- Carries the free end of a ball screw and takes the blow of a runaway carriage. Datum: screw axis; x = 0 at the slide's end, x inward.
- Bearing: 26 outside, 8 wide, x = 4 to 12; it must slide as the screw warms.
- Two buffers, M4 studs 5 long, seated at x = 14, y = ±20, on axis height. Together they push outward with 4.7 kN.
- Seat: 36 below the axis, in a channel 60 wide. M5 at (26, ±21.5) from above, 4 mm dowels at (7, ±21.5).
- Guide block in an overrun: body 32 wide reaching almost to x = 14; flange 47 wide, 15 to 22 below the axis, reaching x = 23.5. A 15 mm rail lies under it.
- A grease coupler of 10 mm passes 20.5 below the axis.
- End plate: M3 at y = ±21, 25 below and 8 above. Cover: 22 above, M4 at (9, ±12); its inturned lips stand 47 apart, 15 to 18 above.
- 1,000 yearly. The maker already extrudes a 59 mm wide housing profile of this height.

The blow acts 36 mm above the seat and tips the block about its outer edge. A plain 14 mm block with screws at its middle would give them 7 mm of lever and 12 kN each. Two toes therefore run inward to x = 34 and carry the screws at 26: 4,700 × 36 / 26 / 2 = 3.3 kN each. The toes are only 8 high, so the guide block's flange passes above them and the screw heads.

An arch 34 wide and 21 high lets the rail, the grease coupler and the guide block's body through. It leaves 2 mm of metal under the bearing bore.

The bore is 26.01 mm and plain throughout, so the outer ring can slide.

The block is cut from the existing 6061-T6 housing profile, which saves a die, and machined from its foot. Dowels take the thrust in shear. Their holes have 0.03 mm of play, so the block lifts off them.

The part in CadQuery (millimetres):

```python
"""Support block."""

import cadquery as cq

WIDTH = 75
AXIS_Z = 45  # screw and motor
LEAD_IN = 0.5  # chamfer of bores and spigots
PITCH = {3: 0.5, 4: 0.7, 5: 0.8}
CLEAR = {3: 3.4, 4: 4.5, 5: 5.5}
TAP_RUN_OUT = 3  # pitches of core hole beyond a blind thread
PAD_Z = 9  # milled pads under the housings
FOOT_SEAT = 8  # metal under the heads of the screws that hold both housings down
DOWEL_D = 4
DOWEL_OUT = 4
SLIP = 0.03  # its play in the part that comes off it
LID_TOP = 69
LID_T = 2
LID_SCREW_END = 9
LID_SCREW_Y = 12
LID_THREAD = 7.5
TAIL_BEARING_D = 26  # 6000
HOUSING_HALF = 29.5
HOUSING_CROWN = 19.5  # half width of the face under the lid
HOUSING_CHEEK = (22.5, 13, 8.5)  # between the lid's lips: half width, where it meets the slope, radius there
SUPPORT_L = 14
SUPPORT_BORE = TAIL_BEARING_D + 0.01  # the outer ring slides as the screw warms
ARCH = (34, 21)  # width, height: for the rail, the grease gun, and the guide block's end in an overrun
HAUNCH_L = 20  # the legs, up to the arch's top
TOE_L = 34  # the toes run on beside the guide block and hold the support against tipping
TOE_Y = 21.5
TOE_SCREW_X = 26
SUPPORT_DOWEL_X = 7
BUFFER_THREAD = 6.5
FAR_BUFFER_Y = 20
END_SCREW_Y = 21
END_SCREW_Z = (-25, 8)
END_THREAD = 6.5
HOUSING_TOP = LID_TOP - LID_T - AXIS_Z  # housings are drawn about the screw's axis
HOUSING_FOOT = PAD_Z - AXIS_Z
SIDES = (-1, 1)

# drilled faces, each with its normal out of the metal
END = cq.Workplane("ZY")  # local z, y
INNER = cq.Workplane("YZ", origin=(SUPPORT_L, 0, 0))  # local y, z
FOOT = cq.Workplane("YX", origin=(0, 0, HOUSING_FOOT))  # local y, x
TOP = cq.Workplane("XY", origin=(0, 0, HOUSING_TOP))  # local x, y

SUPPORT_FEET = [(s * TOE_Y, TOE_SCREW_X) for s in SIDES]
SUPPORT_DOWELS = [(s * TOE_Y, SUPPORT_DOWEL_X) for s in SIDES]
SUPPORT_LID_HOLES = [(LID_SCREW_END, s * LID_SCREW_Y) for s in SIDES]
SUPPORT_BUFFER_HOLES = [(s * FAR_BUFFER_Y, 0) for s in SIDES]
SUPPORT_END_HOLES = [(z, s * END_SCREW_Y) for z in END_SCREW_Z for s in SIDES]


def drill(body, face, points, d, depth):
    return body.copyWorkplane(face).pushPoints(points).hole(d, depth)


def core_depth(m, depth):
    return depth + TAP_RUN_OUT * PITCH[m]


def tap(body, face, points, m, depth):
    """A blind thread with its core hole."""
    body = drill(body, face, points, m, depth)
    return drill(body, face, points, m - PITCH[m], core_depth(m, depth))


def bore(body, face, points, d, depth):
    """A fitting bore with its lead-in."""
    return body.copyWorkplane(face).pushPoints(points).cskHole(d, d + 2 * LEAD_IN, 90, depth)


def dowel_holes(body, points):
    """Reamed in a housing's foot, so that it lifts off the base's dowels."""
    body = bore(body, FOOT, points, DOWEL_D + SLIP, DOWEL_OUT + 1)
    return drill(body, FOOT, points, DOWEL_D - 0.2, DOWEL_OUT + 2)


def housing(length):
    """One profile for the bearing housing and the support block: it stands on the base's pads and carries the lid's flat middle."""
    half, (cheek, neck, blend) = HOUSING_HALF, HOUSING_CHEEK
    side = [
        (half, HOUSING_FOOT),
        (half, neck - (half - cheek)),
        (cheek, neck),
        (cheek, HOUSING_TOP - (cheek - HOUSING_CROWN)),
        (HOUSING_CROWN, HOUSING_TOP),
    ]
    return (
        cq.Workplane("YZ")
        .polyline(side + [(-y, z) for y, z in reversed(side)])
        .close()
        .extrude(length)
        .edges("|X")
        .filter(lambda e: abs(e.Center().z - neck) < 0.01)
        .fillet(blend)
    )


block = housing(TOE_L)
for x, z in ((SUPPORT_L, HOUSING_FOOT + ARCH[1]), (HAUNCH_L, HOUSING_FOOT + FOOT_SEAT)):  # two steps down to the toes
    block = block.cut(
        cq.Workplane("XY", origin=(x, 0, z)).box(TOE_L, WIDTH, LID_TOP, centered=(False, True, False))
    )
block = block.cut(
    cq.Workplane("XY", origin=(0, 0, HOUSING_FOOT)).box(TOE_L, *ARCH, centered=(False, True, False))
)
block = bore(block, END, [(0, 0)], SUPPORT_BORE, SUPPORT_L)
block = tap(block, INNER, SUPPORT_BUFFER_HOLES, 4, BUFFER_THREAD)
block = tap(block, END, SUPPORT_END_HOLES, 3, END_THREAD)
block = drill(block, FOOT, SUPPORT_FEET, CLEAR[5], FOOT_SEAT)
block = dowel_holes(block, SUPPORT_DOWELS)
block = tap(block, TOP, SUPPORT_LID_HOLES, 4, LID_THREAD)

result = block
```
